The rear wall of a vacuum oven's chamber must hold off one bar at up to 260 °C and be welded gas-tight to the chamber's walls, which are 3 mm thick and measure 425 x 362 mm outside, with corners of radius 43 mm. Seen from the front and measured from the centre, a 10 mm pump tube enters at 165 right, 140 up, and 6 mm tubes at 165 left, 140 up and at 140 left, 141 down; behind it stand three upright ribs 32 mm wide, at the centre and 105 mm to each side. Vapours of water and ethanol meet its inner face, which is wiped clean, and 1,500 a year are needed.

Air presses on this plate with about 15 kN, but the ribs divide it into strips. The widest runs 88.5 mm from an outer rib to the side wall. At 3 mm thick it sees 0.101 x 88.5² / (2 x 3²) = 44 MPa, against a yield near 127 MPa for stainless 304 at 260 °C. The seam round its edge may see about 100 MPa, which is still to be tested.

The plate is laser cut flat. Its outline equals the chamber's outside, 425 x 362 mm with 43 mm corners, so it caps the ends of the walls and the whole seam can be reached from outside. The tube holes are 10.1 and 6.1 mm: a close fit leaves little gap for the weld to fill. Polishing after welding gives a face that wipes clean.

CAD program (FreeCAD, mm):

```python
"""Chamber back."""

import FreeCAD as App
import Part
from FreeCAD import Vector

CHAMBER_W = 419
CHAMBER_H = 356
CHAMBER_R = 40
WALL = 3
VENT_Z = -141
BIG_TUBE = 10
SMALL_TUBE = 6
VACUUM_HOLE, GAUGE_HOLE, VENT_HOLE = (165, 140), (-165, 140), (-140, VENT_Z)


def around_chamber(margin):
    return CHAMBER_W + 2 * margin, CHAMBER_H + 2 * margin, CHAMBER_R + margin


def holes(points, d, reach=5):
    return [Part.makeCylinder(d / 2, 2 * reach, Vector(x, y, -reach)) for x, y in points]


width, height, radius = around_chamber(WALL)
back = Part.makeBox(width, height, WALL, Vector(-width / 2, -height / 2, 0))
corners = [e for e in back.Edges if e.BoundBox.ZLength > WALL / 2]
back = back.makeFillet(radius, corners)
for points, d in (([VACUUM_HOLE], BIG_TUBE), ([GAUGE_HOLE, VENT_HOLE], SMALL_TUBE)):
    for pin in holes(points, d + 0.1):
        back = back.cut(pin)

result = back
Part.show(result)
```
